Please design the plate that hangs a wheel axle below a chassis rail. The front and rear wheels of a six-wheel robot each have one on either side, so that's eight for the single robot we build this year.

Take the rail's mid-line, straight above the axle, as datum. The rail is 25 mm high. Two M5 bolts pass through it, 46 mm ahead of and behind the datum. The axle is a fixed M10 bolt 21.3 mm below it. The floor is 100.5 mm below, and we want at least 40 mm of clearance over carpet.

The wheel's chain pulls fore or aft with up to 0.7 kN. It stretches, so the axle must be able to move 3 mm each way to tension it.

A flat plate against the rail's side is enough, laser-cut from 3 mm 6061 with no further work.

The M5 holes are slots, 5.5 mm wide with 3 mm of movement each way. The plate and axle shift together, so the axle keeps a plain round 10.2 mm hole. If the full 0.7 kN came on one plate, the bolt would press on it with 700 / (10 x 3) = 23 MPa.

The plate is 116 mm long at the rail, to surround both slots, and narrows to a rounded point below the axle. About 21 mm of metal remains under the hole, and the lowest edge clears the floor by about 53 mm. The top edge stops 1.5 mm below the rail's top. Whether the clamped slots hold against the chain's full pull has to be tested.

The model, in CadQuery:

```python
"""End axle plate."""

import cadquery as cq

THIN = 3
CLEAR = {3: 3.4, 4: 4.5, 5: 5.5, 6: 6.6, 10: 10.2}  # clearance holes
RAIL_Z = 100.5
WHEEL_D = 152.4
CENTRE_DROP = 3  # the middle wheels sit low, so that it turns easily
AXLE_Z = WHEEL_D / 2 + CENTRE_DROP
AXLE_BOLT_X = 46
TAKE_UP = 3  # the axle slides so far each way, to tension its chain

drop = AXLE_Z - RAIL_Z
outline = [(-58, 11), (-58, -14), (0, -50), (58, -14), (58, 11)]

result = (
    cq.Workplane("XY")
    .polyline(outline)
    .close()
    .extrude(THIN)
    .edges("|Z and (not <Y)")
    .fillet(3)
    .edges("|Z and <Y")
    .fillet(12)
    .faces(">Z")
    .workplane(origin=(0, 0, 0))
    .pushPoints([(-AXLE_BOLT_X, 0), (AXLE_BOLT_X, 0)])
    .slot2D(2 * TAKE_UP + CLEAR[5], CLEAR[5])
    .cutThruAll()
    .pushPoints([(0, drop)])
    .hole(CLEAR[10])
)
```
